A satellite antenna's post has to stand on top of a round laser scanner, and this part joins them. The scanner's lid is 78 mm across, with four M3 threads, 8 mm deep, on a 64 mm circle. The post is 20 mm in diameter and has an M5 thread, 11 mm deep, in its foot, on the scanner's axis. Nothing may project below the part, as the lid is flat. In a 5 g jolt the antenna pushes sideways with 20 N, 103 mm above the part. It sits in the open on a rover built 20 times a year.

One disc with two sets of screws does this: the post is fixed from below first, then the disc is screwed to the lid from above. It is laser-cut from 6061-T6 plate, drilled and countersunk in a jig, and powder coated.

The flat lid decides the thickness. The M5 screw's head must sink flush, and its countersink is 2.85 mm deep. In 3 mm sheet that would leave 0.15 mm under the head. In 5 mm it leaves over 2.

The disc is 80 mm across, 1 mm past the lid all round. Four 3.4 mm holes match the scanner's threads. The jolt makes 2.1 N m. That pulls the centre screw with about 210 N over the post's 10 mm radius, but each M3 screw with only 23 N.

The model, in build123d:

```python
"""Scanner cap."""

import math
from collections import namedtuple
from build123d import *

UP = (0, 0, 1)
PITCH = {3: 0.5, 4: 0.7, 5: 0.8, 6: 1.0, 8: 1.25, 10: 1.5}
CLEAR = {3: 3.4, 4: 4.5, 5: 5.5, 6: 6.6, 8: 9.0}
SUNK = {4: 8.96, 5: 11.2}  # heads of ISO 10642
SCANNER_D = 78
SCANNER_PCD = 64
SCANNER_CAP_T = 5
Bore = namedtuple("Bore", "at way d depth kind")  # kind: drill, sunk (d is the screw's), ream, blind ream, socket (flat floor), lead (a chamfer), tap (blind) or through tap
ON_BASE = (Align.CENTER, Align.CENTER, Align.MIN)


def facing(at, normal, along=None):
    """A place whose z is the normal and whose x runs along."""
    return Location(Plane(origin=at, x_dir=along, z_dir=normal))


def circle_of(diameter, count, start=0):
    turns = [math.radians(start + 360 * k / count) for k in range(count)]
    return [(diameter / 2 * math.cos(a), diameter / 2 * math.sin(a)) for a in turns]


def rod(at, way, d, length, mode=Mode.ADD):
    with Locations(facing(at, way)):
        Cylinder(d / 2, length, align=ON_BASE, mode=mode)


def pilot(hole):
    """Diameter and depth of the drill that goes ahead of a tap or reamer in a blind hole."""
    return (hole.d - PITCH[hole.d], hole.depth + 3 * PITCH[hole.d]) if hole.kind == "tap" else (hole.d - 0.2, hole.depth + 0.5)


def bore(holes):
    for hole in holes:
        if hole.kind == "sunk":
            with Locations(facing(hole.at, -Vector(hole.way))):
                CounterSinkHole(CLEAR[hole.d] / 2, SUNK[hole.d] / 2, hole.depth, 90)
        elif hole.kind == "lead":
            with Locations(facing(hole.at, hole.way)):
                Cone(hole.d / 2 + hole.depth, hole.d / 2, hole.depth, align=ON_BASE, mode=Mode.SUBTRACT)
        else:
            rod(hole.at, hole.way, hole.d, hole.depth, Mode.SUBTRACT)
        if hole.kind in ("tap", "blind ream"):
            core, depth = pilot(hole)
            rod(hole.at, hole.way, core, depth, Mode.SUBTRACT)
            with Locations(facing(Vector(hole.at) + Vector(hole.way) * depth, hole.way)):
                Cone(core / 2, 0, 0.3 * core, align=ON_BASE, mode=Mode.SUBTRACT)


SCANNER_SCREWS = circle_of(SCANNER_PCD, 4, 45)
SCANNER_CAP_HOLES = [Bore((0, 0, 0), UP, 5, SCANNER_CAP_T, "sunk")] + [Bore((x, y, 0), UP, CLEAR[3], SCANNER_CAP_T, "drill") for x, y in SCANNER_SCREWS]

with BuildPart() as cap:
    rod((0, 0, 0), UP, SCANNER_D + 2, SCANNER_CAP_T)
    bore(SCANNER_CAP_HOLES)

result = cap.part
```
